On top of an oven's control housing is an opening, 770 mm wide and 652 mm deep, through which the wiring is reached.

- Cover it. Round the opening runs a level painted rim, 45 mm wide, on which the cover rests.
- Two M4 screws, through the housing's rear panel into the brackets named below, hold the cover. With them out, it slides 48 mm forward over that rim, then lifts off. One person does this with bare hands.
- Two hooks and two brackets of 2 mm strip will be fixed to its underside, inside the opening.
- Nothing is stored on it, but it is in plain view and wiped with a damp cloth.
- 300 a year.

Bare hands and a painted rim rule out a cut edge, so all four sides are hemmed: the sheet is folded right back under itself by 10 mm. The hem also stiffens the edge, and gives the lid a rounded foot to slide on.

The lid is 800 × 682 mm, which laps the rim by 15 mm all round. The sheet is 1 mm DC01, soft enough to hem and light to lift: 0.8 m × 0.68 m × 1 mm weighs about 4.3 kg, and the hems bring it to 4.5 kg.

The hem stays open by 1 mm inside, so the edge is 3 mm high. The flat underside then stands 2 mm above the rim.

The front and rear hems stop 1 mm short of the side hems, so that the folded strips don't run into each other at the corners. That leaves about 11 mm of cut edge bare at each corner, in front and behind, and the strips' inner edges lie where fingers reach under the lid. Left as the laser cuts them, all of these would be sharp, so the blank's cut edges are rounded to at least 0.3 mm, on both faces, before it is folded.

It is laser cut, rounded along its edges, folded, and powder coated once hooks and brackets are on.

CAD program (CadQuery, mm):

```python
"""Lid. Hemmed all round; built upside down. With its two screws out it slides forward and lifts off."""

import cadquery as cq

RIGHT = (1, 0, 0)
LEFT = (-1, 0, 0)
BACK = (0, 1, 0)
FRONT = (0, -1, 0)
UP = (0, 0, 1)
WIDTH = 860
DEPTH = 742
SIDE_X = WIDTH / 2
LID_INSET = 30
LID_T = 1
LID_HEM = 10


def edge_plane(x, y, out):
    """The plane across a sheet's edge at x, y: its x points outward, its y up."""
    return cq.Plane(origin=(x, y, 0), xDir=out, normal=cq.Vector(out).cross(cq.Vector(UP)))


# Cut edges are drawn square; the blank's are rounded to at least 0.3, on both faces, before it is folded
half_x, half_y, bend = SIDE_X - LID_INSET, DEPTH / 2 - LID_INSET, 1.5 * LID_T
part = cq.Workplane("XY").box(
    2 * (half_x - bend), 2 * (half_y - bend), LID_T, centered=(True, True, False)
)
for out in (RIGHT, LEFT, BACK, FRONT):
    hem = (
        cq.Workplane(edge_plane((half_x - bend) * out[0], (half_y - bend) * out[1], out))
        .moveTo(0, 0)
        .threePointArc((bend, bend), (0, 2 * bend))
        .lineTo(bend - LID_HEM, 2 * bend)
        .lineTo(bend - LID_HEM, 2 * bend - LID_T)
        .lineTo(0, 2 * bend - LID_T)
        .threePointArc((bend - LID_T, bend), (0, LID_T))
        .close()
        .extrude(half_y - bend if out[0] else half_x - LID_HEM - LID_T, both=True)
    )
    part = part.union(hem)

result = part
```
